The far end of a ball screw needs a support on a granite bed. The motor end fixes the screw lengthwise, so this end must let it grow. It also takes the blow when the axis overruns.

Datum: the bearing's face toward the nut, on the screw axis.

- Axis 32 mm above the granite.
- Bearing 608: 22 mm outside, 7 mm wide. The 12 mm screw thread runs up to it, and a circlip sits behind it.
- A rubber buffer ring, 24 mm outside and 14 mm inside, is bonded on 4 mm before the datum, facing the nut.
- Two M4 inserts in the stone, 22.5 mm either side of the axis and 3 mm beyond the datum.
- A 6 mm pin, 6 mm proud, can be set in the stone against the far end.
- Crash: 2,160 N along the axis, away from the nut.
- 200 a year, in a clean room at 20 °C.

The crash sizes this support. 2,160 N at 32 mm height tries to tip it over its far edge, with only two M4 screws to hold it down. I let the foot run 23 mm past the datum, which puts that edge 20 mm beyond the screws: 2,160 x 32/20/2 = 1.7 kN each. A foot of 10 mm would make it 4.9 kN, too much for M4 in stone. The pin against the end face takes the thrust, so the screws aren't sheared.

The 22 mm bore is open to the far end and goes 1 mm deeper than the bearing, which can therefore float both ways. A 3 mm lip with a 14 mm hole remains to carry the buffer and clear the screw.

It is milled from 6061 flat bar, with base and bearing seat in one set-up to hold the axis height. The body is 30 mm wide, with 4 mm beside the bore, and the ears are 10 mm high for the screws.

The model, in CadQuery:

```python
"""Y tail support. The origin is the datum; z runs along the screw, away from the nut, and y rises from the granite."""

import cadquery as cq

SIDES = (-1, 1)
LEAD_IN = 0.5
CLEAR = {2.5: 2.9, 3: 3.4, 4: 4.5, 5: 5.5, 6: 6.6, 8: 9, 10: 11, 12: 13.5, 16: 17}
TAIL_L = 10
TAIL_BEARING_D = 22
SHAFT_ROOM = 14
TAIL_W, TAIL_BODY, TAIL_EAR, TAIL_LIP, TAIL_SCREW_X = 56, 30, 10, 4, 22.5
LARGE = dict(flange=60, pilot=50, pcd=70, screw=5, plate=8, shaft=11, reach=30, axis=32, width=64, top=30, coupling=26, heel=23, bolt=6, dowels=())

TAIL_MID = (TAIL_L - TAIL_LIP) / 2

size = LARGE

low, ear, half, heel = -size["axis"], TAIL_EAR - size["axis"], TAIL_BODY / 2, size["heel"]
points = [(-TAIL_W / 2, low), (TAIL_W / 2, low), (TAIL_W / 2, ear), (half, ear), (half, half), (-half, half), (-half, ear), (-TAIL_W / 2, ear)]

support = (
    cq.Workplane("XY", origin=(0, 0, -TAIL_LIP))
    .polyline(points)
    .close()
    .extrude(TAIL_LIP + heel)
)
support = support.edges("|Z and >Y").fillet(6)
support = (
    support.edges("|Z")
    .edges(cq.selectors.BoxSelector((-half - 1, ear - 1, -TAIL_LIP), (half + 1, ear + 1, heel)))
    .fillet(3.5)
)

# the bearing floats here
support = (
    support.faces(">Z")
    .workplane(origin=(0, 0, heel))
    .cskHole(TAIL_BEARING_D, TAIL_BEARING_D + 2 * LEAD_IN, 90, depth=heel + 1)
)
support = support.faces(">Z").workplane(origin=(0, 0, heel)).hole(SHAFT_ROOM)
support = (
    support.faces("<Y")
    .workplane(origin=(0, low, TAIL_MID))
    .pushPoints([(s * TAIL_SCREW_X, 0) for s in SIDES])
    .hole(CLEAR[4], TAIL_EAR)
)

result = support
```
